- Locks a boarding ladder into its transom socket. The user fits and draws it by hand, often wet.
- Datum: the socket block's near side.
- Block: 63.5 mm wide, hole 9.2 mm. Inside it two steel feet with 8.3 mm holes meet at 31.75 mm, 1 mm apart.
- Load: one foot is pulled up against the other with 4.1 kN.
- Outside the near face: a 2 mm washer of 8 mm bore, then a conical spring, 15.5 mm long when locked, with its small end, 8 mm inside and 10 mm outside, away from the block. Both must stay on the drawn pin, held by a DIN 7993 A8 wire ring.
- Far end: a flat drop cam, 22 x 7.5 x 1.5 mm, turns on a 2.5 mm spring pin 7.5 mm from its short end. In line it must pass the holes; dropped across, it bears on the far face.
- A 19 mm split ring is the handle.
- Salt water; 2,000 a year.

Shear between the feet comes first. At 7.9 mm diameter, 4,100 N gives 84 MPa, against about 118 MPa at which 316 yields in shear. The pin also slides freely in the feet's 8.3 mm holes.

All lengths run from under the knob. Spring and washer take 17.5 mm and the block 63.5 mm. The cam's axle hole lies 3.75 mm further, half the cam's width, so the dropped cam sits on the far face when the spring has its locked length. A slit 1.8 mm wide and 13 mm deep takes the cam, short end inward.

The groove for the wire ring is 7.2 mm in diameter and starts 1.5 mm beyond the washer. That is well away from the shear plane between the feet.

The knob is 9.5 mm across, which backs the spring's small end, and has a 3.4 mm cross hole for the split ring. The tip has a 1 mm chamfer. The pin is turned from bar, then drilled and slit.

The part in OpenSCAD (millimetres):

```openscad
// Lock pin. From under the knob along +z: a groove for the ring that keeps washer and spring on, and a slit for the drop cam.

$fn = 96;

PLATE_W = 63.5;
PIN_D = 7.9;
KNOB_D = 9.5;
KNOB_L = 6;
KNOB_EDGE = 0.5;
RING_HOLE = 3.4;
SNAP_BORE = 7.2;
SNAP_GROOVE = 1;
SNAP_GAP = 1.5;
SPRING_L = 15.5;
PIN_WASHER = [8, 15, 2];  // ISO 8738: bore, outside, thickness
CAM_L = 22;
CAM_W = 7.5;
CAM_T = 1.5;
CAM_OFFSET = 3.5;
PIN_NOSE = 4.5;
PIN_LEAD = 1;
AXLE_HOLE = 2.5;
STAND_OFF = SPRING_L + PIN_WASHER[2];  // from under the knob to the block
SNAP_Z = STAND_OFF + SNAP_GAP;  // to the ring's groove
GRIP = STAND_OFF + PLATE_W + CAM_W / 2;  // to the cam's axle
SLIT_L = PIN_NOSE + CAM_L / 2 - CAM_OFFSET + 1;
SLIT_W = CAM_T + 0.3;

tip = GRIP + PIN_NOSE;
r = PIN_D / 2;
knob = KNOB_D / 2;
eps = 0.01;

module pin() {
    rotate_extrude()
        polygon([
            [0, -KNOB_L],
            [knob - KNOB_EDGE, -KNOB_L],
            [knob, KNOB_EDGE - KNOB_L],
            [knob, 0],
            [r, 0],
            [r, tip - PIN_LEAD],
            [r - PIN_LEAD, tip],
            [0, tip]
        ]);
}

module groove() {
    translate([0, 0, SNAP_Z])
        linear_extrude(SNAP_GROOVE)
            difference() {
                circle(r = knob);
                circle(d = SNAP_BORE);
            }
}

module slit() {
    translate([-SLIT_W / 2, -KNOB_D / 2, tip - SLIT_L])
        cube([SLIT_W, KNOB_D, SLIT_L + eps]);
}

module axle_hole() {
    translate([0, 0, GRIP])
        rotate([0, 90, 0])
            cylinder(d = AXLE_HOLE, h = 2 * KNOB_D, center = true);
}

module ring_hole() {
    translate([0, 0, -KNOB_L / 2])
        rotate([90, 0, 0])
            cylinder(d = RING_HOLE, h = 2 * KNOB_D, center = true);
}

difference() {
    pin();
    groove();
    slit();
    axle_hole();
    ring_hole();
}
```
